The robot's head needs a coloured ear cap on its left side, purely for looks, glued to the smooth head shell. Heights are from the head's underside, on the neck's axis. At 32, 55, 80 and 105 mm the shell is 103, 119, 127 and 130 mm half wide. It reaches 124, 140, 145 and 147 mm ahead of the axis and 114, 149, 171 and 179 behind, in superellipse sections of exponent 2.5 to 2.6. A black band begins 66 mm behind the axis, and the face opening about 85 mm ahead. Above, a helmet's edge slopes from 108 mm at the front to 97 at the rear, some 18 mm outside the shell. It carries no load. 300 a year, with a mirrored one on the right made separately.

With no load, only fit and looks count. The back has to follow a surface curved in two directions, and left and right differ, so moulding would take two tools for 300 pieces each. I print it in resin, then sand and paint it.

Seen from the side it is the lower half of a rounded oval, 94 mm long and 66 high, with its straight edge up at 104 mm, near the helmet's edge. It spans 49 mm ahead of the axis to 45 behind, so a strip of plain shell shows before the face opening and before the black band.

The cap is 4.9 mm thick, with 0.1 mm left for glue. A dish 2.5 mm deep leaves a raised rim about 9 mm wide and runs out through the straight top edge. Its floor is still 2.4 mm thick, enough to sand without flexing. Both faces are offsets of the shell's own surface, so the thickness stays even.

The model, in build123d:

```python
"""Left ear."""

import math
from functools import cache
from build123d import *

def sin(angle):
    return math.sin(math.radians(angle))


def cos(angle):
    return math.cos(math.radians(angle))


BOND = 0.1  # glue line
BOWL_ROWS = [(0, 62, -64, 62, 2.1), (7, 74, -84, 74, 2.2), (18, 89, -104, 93, 2.35), (32, 103, -124, 114, 2.45), (55, 119, -140, 149, 2.55), (80, 127, -145, 171, 2.6), (105, 130, -147, 179, 2.6),
             (134, 131, -148, 182, 2.6)]
EAR_Y, EAR_W, EAR_Z, EAR_TOP, EAR_RIM = -2, 94, 38, 104, 9


def even(rows, count):
    """Rows at even steps, on curves that pass through the given ones without overshooting."""
    steps = [math.dist(a[:-1], b[:-1]) for a, b in zip(rows, rows[1:])]
    rates = [[(v - u) / h for u, v in zip(a, b)] for a, b, h in zip(rows, rows[1:], steps)]
    slopes = [rates[0], *([2 * p * q / (p + q) if p * q > 0 else 0 for p, q in zip(a, b)] for a, b in zip(rates, rates[1:])), rates[-1]]
    out = []
    for i in range(count):
        s, k = i * sum(steps) / (count - 1), 0
        while k < len(steps) - 1 and s > steps[k]:
            s, k = s - steps[k], k + 1
        t, h = s / steps[k], steps[k]
        out.append([(1 + 2 * t) * (1 - t) ** 2 * a + t * (1 - t) ** 2 * h * p + t * t * (3 - 2 * t) * b + t * t * (t - 1) * h * q for a, b, p, q in zip(rows[k], rows[k + 1], slopes[k], slopes[k + 1])])
    return out


def oval(centre, u, v, fullness, count):
    """Points of a superellipse with the half axes u and v."""
    turns = [(cos(360 * k / count), sin(360 * k / count)) for k in range(count)]
    return [Vector(centre) + (Vector(u) * c + Vector(v) * s) / (abs(c) ** fullness + abs(s) ** fullness) ** (1 / fullness) for c, s in turns]


def closed_spline(points):
    return Wire([Edge.make_spline(points, periodic=True, parameters=list(range(len(points) + 1)))])


def skin(rings, depth=0):
    """The solid lofted through rings of points, or the one that lies a given depth inside it."""
    def tangent(before, here, after):
        return sum(((b - a) / (b - a).length ** 2 for a, b in ((before, here), (here, after)) if (b - a).length), Vector())

    wires, last = [], len(rings) - 1
    for i, ring in enumerate(rings):
        cap = (ring[0] - ring[len(ring) // 2]).cross(ring[len(ring) // 4] - ring[0]).normalized() * (-1 if i == 0 else 1)
        points = []
        for j, p in enumerate(ring):
            out = tangent(ring[j - 1], p, ring[(j + 1) % len(ring)]).cross(tangent(rings[max(i - 1, 0)][j], p, rings[min(i + 1, last)][j])).normalized()
            points.append(p - (out if 0 < i < last else (out + cap) / (1 + out.dot(cap))) * depth)
        wires.append(closed_spline(points))
    return Solid.make_loft(wires)


def prism(face, plane, start, end):
    """A sketch on a plane, extruded from start to end."""
    with BuildPart() as part:
        with BuildSketch(plane.offset(start)):
            add(face)
        extrude(amount=end - start, dir=plane.z_dir)
    return part.part


def overlay(outer, inner, region, relief=None):
    """The layer between two skins, inside a region."""
    with BuildPart() as layer:
        add(outer)
        add(region, mode=Mode.INTERSECT)
        add(inner, mode=Mode.SUBTRACT)
        if relief:
            add(relief, mode=Mode.SUBTRACT)
    return layer.part


def head_skin(rows, depth, count):
    return skin([oval((0, (y0 + y1) / 2, z), (0, (y1 - y0) / 2, 0), (-half, 0, 0), n, 32) for z, half, y0, y1, n in even(rows, count)], depth)


@cache
def bowl_skin(depth=0):
    return head_skin(BOWL_ROWS, depth, 14)


def ear_region(inset=0):
    with BuildSketch() as sketch:
        add(Face(closed_spline(oval((EAR_Y, EAR_TOP, 0), (0, EAR_TOP - EAR_Z - inset, 0), (inset - EAR_W / 2, 0, 0), 2.4, 16))))
        with Locations((EAR_Y, EAR_TOP)):
            Rectangle(EAR_W + 2, 200, align=(Align.CENTER, Align.MIN), mode=Mode.SUBTRACT)
    return prism(sketch.face(), Plane.YZ, 60, 160)


@cache
def make_left_ear():
    with BuildPart() as dish:
        add(ear_region(EAR_RIM).moved(Location((0, 0, 1))))
        add(bowl_skin(-2.5), mode=Mode.SUBTRACT)
    with BuildPart() as ear:
        add(overlay(bowl_skin(-5), bowl_skin(-BOND), ear_region()))
        add(dish.part, mode=Mode.SUBTRACT)
    return ear.part


result = make_left_ear()
```
